Two steel end rails of a roller conveyor, with faces 891 mm apart, are tied together by this member, which runs below and midway between two 60 mm rollers at 107.95 mm pitch. With lengths from the first rail, it holds an M18 light sensor at 425 mm, looking up between the rollers, and on its flank a welded bracket for a load stop, at 375 or 595 mm depending on the side; there is 100 mm of room below the rollers. When a full tote hits the stop, the bracket passes on 2300 N sideways and about 1200 N up or down; the member works indoors, and 800 are needed a year.

A blow from the side and a vertical pull act together, so the section must be stiff both ways and still offer a flat top for the sensor. A channel with its legs down does this: 50 mm wide, 32 high, bent from 4 mm S235 and welded between the rails.

The worst place is the bracket at 375 mm. If the ends could turn freely, the bending would be 2300 × 0.375 × 0.516/0.891 = 500 N m sideways and 261 N m vertically. With section moduli of about 6.0 and 1.9 cm³ that gives 84 + 136 = 220 MPa at a leg's tip, just under the 235 MPa yield. The welded ends lower this, but the bracket also bends the leg that it is welded to, so the joint must be tested.

One 18.5 mm hole in the top takes the sensor. The piece is the same for both bracket positions, as the bracket is welded on where it is needed.

The part in OpenSCAD (millimetres):

```openscad
// Conveyor crossmember.

$fn = 96;

EYE_HOLE = 18.5;
STATION_Y = 470;
IDLE_Y = 45;
CHAIN_Y = 936;
AXLE_L = CHAIN_Y - IDLE_Y;
CROSS_W = 50;
CROSS_H = 32;
CROSS_WALL = 4;
eps = 0.01;

// A block hanging from y = 0, its two upper corners rounded.
module rounded_top(w, h, r) {
    hull() {
        for (side = [-1, 1])
            translate([side * (w / 2 - r), -r])
                circle(r);
        translate([-w / 2, -h])
            square([w, h - r]);
    }
}

// A channel, open below, bent with an inside radius of one wall.
module cross_section() {
    difference() {
        rounded_top(CROSS_W, CROSS_H, 2 * CROSS_WALL);
        translate([0, -CROSS_WALL])
            rounded_top(CROSS_W - 2 * CROSS_WALL, CROSS_H - CROSS_WALL + eps, CROSS_WALL);
    }
}

module conveyor_crossmember() {
    difference() {
        translate([0, AXLE_L, 0])
            rotate([90, 0, 0])
                linear_extrude(AXLE_L)
                    cross_section();
        translate([0, STATION_Y - IDLE_Y, -CROSS_WALL - eps])
            cylinder(d = EYE_HOLE, h = CROSS_WALL + 2 * eps);
    }
}

conveyor_crossmember();
```
